We need the hollow tube that runs through a 25:1 or 30:1 joint drive of a walking robot. It turns with the output, centres the next link, guides the cable harness and carries the output's magnet ring.

Datum: the output bearing's face, z = 0, positive toward the motor.

- Bearing inner ring: bore 32, from z = 0 to 12. The tube is held in it.
- Next link: bore 30, starting at z = 0 and going to minus z.
- Reducer: hole 16.5 behind the bearing.
- Rotor shaft: bore 16, from z = 20.5 to 69.2, turning at up to 2,000 rpm round the tube.
- Magnet ring: bore 15, its collar stopping at z = 72.2, its back at 74.4. It must come off for service.
- Rear cap's outer face: z = 78.
- The harness passes a grommet of 13 bore; don't make the way narrower.

The joint's torque goes through the bearing ring, not this tube. Reducer grease must stay off the electronics. 750 a year.

The tube carries no joint torque, so weight and concentric diameters decide. I turn it from 7075 bar, drill it through at 13 mm and anodise it.

The front land is 31.96 mm, which leaves 0.04 mm on the diameter for adhesive in the 32 bore. Ahead of it a 29.96 mm pilot stands 2 mm out of the bearing and centres the next link.

Behind the bearing the stem is 15.5 mm. That leaves a 1.25 mm wall and 0.25 mm all round inside the spinning rotor shaft. This gap is nearly 49 mm long, so grease has a long, narrow way to the board.

At z = 72.2 the stem steps down to 15.02 mm. The step stops the magnet ring, and 0.02 of interference holds it yet lets it be drawn off. The tube ends at z = 76, inside the cap. The front mouth has a 0.8 mm chamfer for the cables.

The model, in FreeCAD:

```python
"""Medium output shaft."""

import FreeCAD as App
import Part
from FreeCAD import Vector

LEAD = 0.4  # lead-in chamfer of seats and pilots
SLIP = 0.04  # a pilot's clearance, taken off the spigot


def turned(*steps):
    """Revolves a profile of corners (diameter, z) or (diameter, z, chamfer) about the z axis."""
    corners, points = [Vector(s[0] / 2, 0, s[1]) for s in steps], []
    for k, step in enumerate(steps):
        p, near = corners[k], (corners[k - 1], corners[(k + 1) % len(steps)])
        points += [p + (q - p).normalize() * step[2] for q in near] if len(step) > 2 else [p]
    profile = Part.Face(Part.makePolygon(points + points[:1]))
    return profile.revolve(Vector(0, 0, 0), Vector(0, 0, 1), 360)


BALL_WIDE = 4
SHIELD_FLOOR = 3.5
CAP_HIGH = 8
BOARD_T = 1.6
HOUSING_SPIGOT = 3.5  # 2.8 of it bears in the reducer, between the two lead-ins
SNUG = 0.01
BOND = 0.04

# The medium drive, drawn along z from the output bearing's face (0) to the rear cap
wide = 12  # the reducer's crossed roller bearing: width and bore
hub = 32
gear = 20.5  # length of the reducer behind its bearing
motor = 27  # length over the windings
tube = 15
way = tube - 2  # clear bore for the harness

housing_z = wide + gear
nose_z = housing_z - HOUSING_SPIGOT
front_ball_z = nose_z + 1
shield_z = front_ball_z + BALL_WIDE + motor + 2
board_z = shield_z + SHIELD_FLOOR + 3.5
magnet_z = board_z + BOARD_T + 0.6
length = board_z + CAP_HIGH

stem, nose = tube + 0.5, tube + 2 * SNUG  # a light fit, as the ring is drawn off by its rim
piece = turned(
    (way, -2, 0.8),
    (hub - 2 - SLIP, -2, LEAD),
    (hub - 2 - SLIP, 0.5),
    (hub - BOND, 0.5),
    (hub - BOND, wide, LEAD),
    (stem, wide),
    (stem, magnet_z),
    (nose, magnet_z),
    (nose, length - 2, 0.3),
    (way, length - 2),
)

result = piece
Part.show(result)
```
